If our robot loses power with its upper body bowed down, someone must be able to wind it up by hand. A long 10 mm hexagon key goes in along the drive's axis, through the reducer's 52 mm hollow shaft, and has to turn the motor's rotor. Please design what the key engages.

The rotor is a steel shaft, 72 mm in outside diameter, with a 50 mm bore, 68 mm deep. At the end toward the reducer it has a recess 54.4 mm wide and 3.1 mm deep. The reducer's shaft end is screwed flat over that recess, and nothing may hold the two faces apart.

The brake stays closed and slips at 10 N m. With the body's weight through the 160:1 reducer, the key needs about 12 N m. The user can't see the socket while feeling for it. 200 a year.

Since the user works blind, the socket starts as a funnel. It is 26 mm wide at the face and narrows to the hexagon 8 mm in. The hexagon is broached 10.1 mm across flats, so a 10 mm key slides in easily.

The body is turned from C45, which stands up to the key's corners. It is pressed into the rotor with 0.06 mm of interference on 50 mm. That gives roughly 64 MPa of pressure. Over 17 mm of length and at a friction of 0.1 it holds about 400 N m, far above the 12 N m needed, so no key or screw is required.

A flange, 54 mm across and 3 mm thick, sets the depth. It is wider than the reducer's 52 mm bore, so the hub cannot creep out. It lies 0.1 mm below the joint, which leaves rotor and reducer to seat on each other.

The part in FreeCAD (millimetres):

```python
"""Winding hub. Pressed into the pitch drive's rotor. Without power, a long hexagon key winds the torso up against the closed brake: 12 N m, and nine turns for 20 degrees."""

import math

import FreeCAD as App
import Part
from FreeCAD import Vector

LEAD_IN = 0.4  # chamfer on every turned edge
PRESS = 0.02  # interference on a diameter


def half_section(points):
    return Part.Face(Part.makePolygon(points + points[:1]))


def turned(points, edge=LEAD_IN):
    """The half section of a round piece from its (radius, z) corners, with every outside corner chamfered."""
    corners = [Vector(r, 0, z) for r, z in points]
    sense = sum(a.cross(b).y for a, b in zip(corners, corners[1:] + corners[:1]))
    outline = []
    for before, here, after in zip(corners[-1:] + corners, corners, corners[1:] + corners[:1]):
        a, b = here - before, after - here
        along_a, along_b = a / a.Length, b / b.Length
        square = abs(along_a.dot(along_b)) < 0.01
        if edge and square and here.x > 0 and a.cross(b).y * sense > 0 and min(a.Length, b.Length) > 2.2 * edge:
            outline += [here - along_a * edge, here + along_b * edge]
        else:
            outline.append(here)
    return half_section(outline)


WAIST_BORE = 50
WINDING_KEY, WINDING_HUB_L, WINDING_FLANGE = 10, 20, (54, 3)  # ISO 2936 hexagon key

seat, (flange, t), key = (WAIST_BORE + 3 * PRESS) / 2, WINDING_FLANGE, WINDING_KEY / 2
profile = turned([(key, -WINDING_HUB_L), (seat, -WINDING_HUB_L), (seat, -t), (flange / 2, -t), (flange / 2, 0), (key + 8, 0), (key, -8)])
hub = profile.revolve(Vector(0, 0, 0), Vector(0, 0, 1), 360)

corner = (key + 0.05) / math.cos(math.radians(30))
hexagon = [Vector(corner * math.cos(math.radians(60 * i)), corner * math.sin(math.radians(60 * i)), 0) for i in range(6)]
socket = Part.Face(Part.makePolygon(hexagon + hexagon[:1])).extrude(Vector(0, 0, -WINDING_HUB_L))

result = hub.cut(socket)
Part.show(result)
```
